Each finger of a robot hand bends on one motor and spreads on another below it. Design the piece that joins the two. Datum: where the bend axis (x) and the spread axis (z) cross, y forward; mm.

- Bend motor: 23 wide, z ±10, y -24.5 to 9.5. Screw holes in its sides at y 7.5 and -22.5, z -8. Discs of 16 turn on both sides. A plug 9.5 wide goes in sideways, along x, at its lower edge and y -9, from the left or the right; it must come out with the finger fitted.
- Spread motor: 20 wide, same y, z -18.5 to -41.5, its upright edges rounded to R1.5. Its 16 mm discs have outer faces at z -15.5 (driven) and -44.5 (free), each with four M2 on a 12 circle.
- Around it: finger arms turn at x ±14.6, the deck lies at z -48.5, and the palm's wall has R29 about z. The spread motor stands on the deck on two feet, 21.4 wide in x with round ends: one at y 4.8 to 10.2, hollowed to R8.5 about z, and one from y -19.8 back.
- Two 3 mm leads run forward along its sides, at z -32, and need holding there.

It turns ±15° and bears 1.0 N m about x. Thirty a year.

The tilting moment decides the shape. On the driven disc alone it would all go into one bearing, so a loop runs round the spread motor to the free disc as well. The 1.0 N m is then a pair of 34 N forces, 29 mm apart.

With its small ears and a loop in one piece, it is a resin print. The floor is 8 mm deep, with 5.4 mm left over the driven disc. The disc slides in from the front and a round end centres it. The loop's bar is 2.7 mm thick and passes 1.2 mm above the deck.

The bend motor sits between 2 mm walls made to a push fit, so that its four screws bend nothing. The ears are rounded to R3.2 about the screws. Both walls are open for the plug, while the deep floor runs on beneath. The rear corners are turned to R28.3, 0.7 mm inside the palm's wall. Slots in the loop's sides take cable ties.

The model, in CadQuery:

```python
"""Root saddle. Its ears are dressed to a push fit on the servo's case, so that their screws bend nothing."""

import cadquery as cq

PLAY = 0.1
PRINT_ROOM, LEAD_IN = 0.3, 0.4
RUN = 0.2  # between a horn or idler and its case
M2_CLEAR = 2.2
M2_BORE = 4.4
WAFER_SINK = 0.8
SLEEVE_D = 3
PLUG_W, PLUG_ROOM = 9.5, 0.75  # JST EHR-3, the widest plug; every way for a lead lets it pass
PLUG_WAY = PLUG_W + 2 * PLUG_ROOM
TIE_W = 1.8
TIE_T = 0.7
TIE_ROOM = 0.2
TIE_BAR, TIE_BAR_R = 1.5, 1.2  # thickness and corners of the printed bar that a tie goes round
TIE_WAY = TIE_BAR + TIE_T + TIE_ROOM
SERVO_W = 23
SERVO_H = 20
SERVO_TAIL = 24.5
SERVO_HOLE_Y = (7.5, -22.5)
SERVO_HOLE_Z = 8
SOCKET_Y = -9
HORN_OUT = 3
HORN_FACE = SERVO_W / 2 + HORN_OUT
SMALL_HORN = (16, HORN_OUT - RUN, 12, 4, 2)
FRAME_ARM = 2.7
FRAME_EYE = 6
HORN_GRIP = 1.8
SADDLE_WALL, SADDLE_EAR, SADDLE_HEEL = 2, 3.2, 2.7  # an ear's thickness and its radius round a screw; the bevel under each end
SADDLE_KEEL, SADDLE_UNDER = SERVO_H / 2 + 8, SERVO_H / 2 + 5.4  # the floor's underside, and the recess in it for the spread servo's horn
SADDLE_RAIL_W, SADDLE_RAIL_END, SADDLE_WAIST, RAIL_SLOT = 28.8, -20, 25.6, (0.8, 1.5)  # the slot in each rail: rim, depth
SADDLE_SWING = 28.3  # radius of its rear corners about the spread axis
SADDLE_CLOCK = 45  # that horn is turned so that two screws share the pull of a grip
SPREAD_W = -SADDLE_UNDER - PLAY - HORN_FACE  # middle of the spread servos under the knuckles
STIRRUP_GAP, STIRRUP_TOP, STIRRUP_BAR = 24, 8, (-4, 2)  # the saddle's loop to the spread servo's idler
STIRRUP_TIE = (SADDLE_RAIL_W / 2, 0.5, -32)
STILT_H = 7
DECK = SPREAD_W - SERVO_W / 2 - STILT_H
SIDES = (1, -1)
SADDLE_HALF = SERVO_W / 2 + SADDLE_WALL


def block(xs, ys, zs):
    size = [abs(b - a) for a, b in (xs, ys, zs)]
    middle = tuple((a + b) / 2 for a, b in (xs, ys, zs))
    return cq.Workplane("XY").box(*size).translate(middle)


def both(half):
    return (-half, half)


def tie_way(place):
    """The way for a cable tie round a bar, whose outer face is at the place."""
    plane = cq.Workplane("XZ", origin=place)
    half = TIE_W / 2 + TIE_ROOM
    outer = plane.rect(2 * TIE_WAY, SLEEVE_D + 2 * (TIE_WAY - TIE_BAR)).extrude(half, both=True)
    core = plane.rect(2 * TIE_BAR, SLEEVE_D).extrude(half, both=True).edges("|Y").fillet(TIE_BAR_R)
    return outer.cut(core)


def stirrup():
    """Goes round the spread servo to its idler, so that horn and idler share the finger's tilting moment."""
    bar = SPREAD_W - HORN_FACE - PLAY
    gap = (
        block(both(STIRRUP_GAP / 2), both(SERVO_H), (bar, -SADDLE_KEEL))
        .edges("|Y and <Z").fillet(1.5)
        .edges("|Y and >Z").fillet(0.5)
    )
    disc = (
        cq.Workplane("XY", origin=(0, 0, bar - FRAME_ARM))
        .circle(SMALL_HORN[0] / 2)
        .extrude(FRAME_ARM)
        .faces(">Z").chamfer(LEAD_IN)
    )
    loop = (
        cq.Workplane("YZ")
        .polyline([
            (STIRRUP_BAR[0], bar - FRAME_ARM), (STIRRUP_BAR[1], bar - FRAME_ARM), (STIRRUP_BAR[1], bar), (STIRRUP_TOP, -SADDLE_KEEL),
            (STIRRUP_TOP, -SERVO_H / 2), (STIRRUP_BAR[0], -SERVO_H / 2),
        ])
        .close()
        .extrude(SADDLE_RAIL_W / 2, both=True)
        .cut(gap)
        .union(disc)
    )
    underside = cq.Workplane("YX", origin=(0, 0, bar - FRAME_ARM))
    loop = (
        loop.copyWorkplane(underside)
        .polarArray(SMALL_HORN[2] / 2, 0, 360, SMALL_HORN[3])
        .cboreHole(M2_CLEAR, M2_BORE, FRAME_ARM - HORN_GRIP, FRAME_ARM)
    )
    loop = loop.copyWorkplane(underside).pushPoints([(0, 0)]).hole(FRAME_EYE, FRAME_ARM)
    way = tie_way(STIRRUP_TIE)
    return loop.cut(way).cut(way.mirror("YZ"))


floor, top, window = -SERVO_H / 2, SADDLE_EAR - SERVO_HOLE_Z, [SOCKET_Y + y for y in both(PLUG_WAY / 2)]
front, rear = SERVO_HOLE_Y[0] + SADDLE_EAR, SERVO_HOLE_Y[1] - SADDLE_EAR

saddle = (
    cq.Workplane("YZ")
    .polyline([
        (rear, top), (rear, floor), (rear + SADDLE_HEEL, -SADDLE_KEEL),
        (front - SADDLE_HEEL, -SADDLE_KEEL), (front, floor), (front, top),
    ])
    .close()
    .extrude(SADDLE_HALF, both=True)
    .edges("|X and >Z").fillet(SADDLE_EAR)
    .union(block(both(SADDLE_RAIL_W / 2), (SADDLE_RAIL_END, SOCKET_Y), (-SADDLE_KEEL, top)))
    .cut(block(both(SERVO_W / 2), both(2 * SERVO_TAIL), (floor, 0)))
)
saddle = (
    saddle.edges("|Y and >Z")
    .filter(lambda e: abs(e.Center().x) < SERVO_W / 2 + PLAY)
    .chamfer(LEAD_IN)
)

# room for horn and idler
saddle = saddle.cut(cq.Workplane("YZ").circle(SMALL_HORN[0] / 2 + PRINT_ROOM).extrude(SADDLE_RAIL_W, both=True))
saddle = saddle.union(stirrup())
saddle = saddle.cut(
    block(both(SADDLE_RAIL_W / 2 - RAIL_SLOT[0]), (SADDLE_RAIL_END + RAIL_SLOT[0], SOCKET_Y), (top - RAIL_SLOT[1], 0))
)

# The walls are open at the base servo's socket, so that its plug goes in and out with the finger fitted; the deep floor runs through
saddle = saddle.cut(block(both(SADDLE_RAIL_W), window, (floor, 0)))
waist = (
    cq.Workplane("XY", origin=(0, 0, floor))
    .pushPoints([(x, SOCKET_Y) for x in both(SADDLE_WAIST)])
    .rect(SADDLE_WAIST, PLUG_W - 1)
    .extrude(-SADDLE_KEEL - floor)
    .edges("|Z").fillet(1.5)
)
saddle = saddle.cut(waist)
saddle = (
    saddle.edges("|Y")
    .filter(lambda e: abs(e.Center().z - floor) < 1e-3 and abs(abs(e.Center().x) - SADDLE_WAIST / 2) < PLAY / 2)
    .chamfer(LEAD_IN)
)

# the horn slides in from the front, and the round end centres it
way = SMALL_HORN[0] + 2 * PLAY
recess = SADDLE_UNDER - SADDLE_KEEL
horn_way = (
    cq.Workplane("XY", origin=(0, 0, -SADDLE_UNDER))
    .moveTo(0, front).slot2D(2 * front + way, way, 90).extrude(recess)
    .moveTo(0, front - SADDLE_HEEL).polygon(4, way + 4 * LEAD_IN).extrude(recess)
    .moveTo(0, front - SADDLE_HEEL).rect(way + 4 * LEAD_IN, way, centered=(True, False)).extrude(recess)
)
saddle = saddle.cut(horn_way)

# the rear corners clear the palm as the finger spreads
saddle = saddle.intersect(cq.Workplane("XY").cylinder(-2 * DECK, SADDLE_SWING))

for side in SIDES:
    seat = cq.Plane(origin=(side * (SADDLE_HALF + SADDLE_WALL), 0, -SERVO_HOLE_Z), xDir=(0, 1, 0), normal=(side, 0, 0))
    saddle = (
        saddle.copyWorkplane(cq.Workplane(seat))
        .pushPoints([(y, 0) for y in SERVO_HOLE_Y])
        .cboreHole(M2_CLEAR, M2_BORE, SADDLE_WALL, 2 * SADDLE_WALL)
    )
saddle = (
    saddle.copyWorkplane(cq.Workplane("XY", origin=(0, 0, floor)))
    .polarArray(SMALL_HORN[2] / 2, SADDLE_CLOCK, 360, SMALL_HORN[3])
    .cboreHole(M2_CLEAR, M2_BORE, WAFER_SINK, SADDLE_UNDER)
)

result = saddle
```
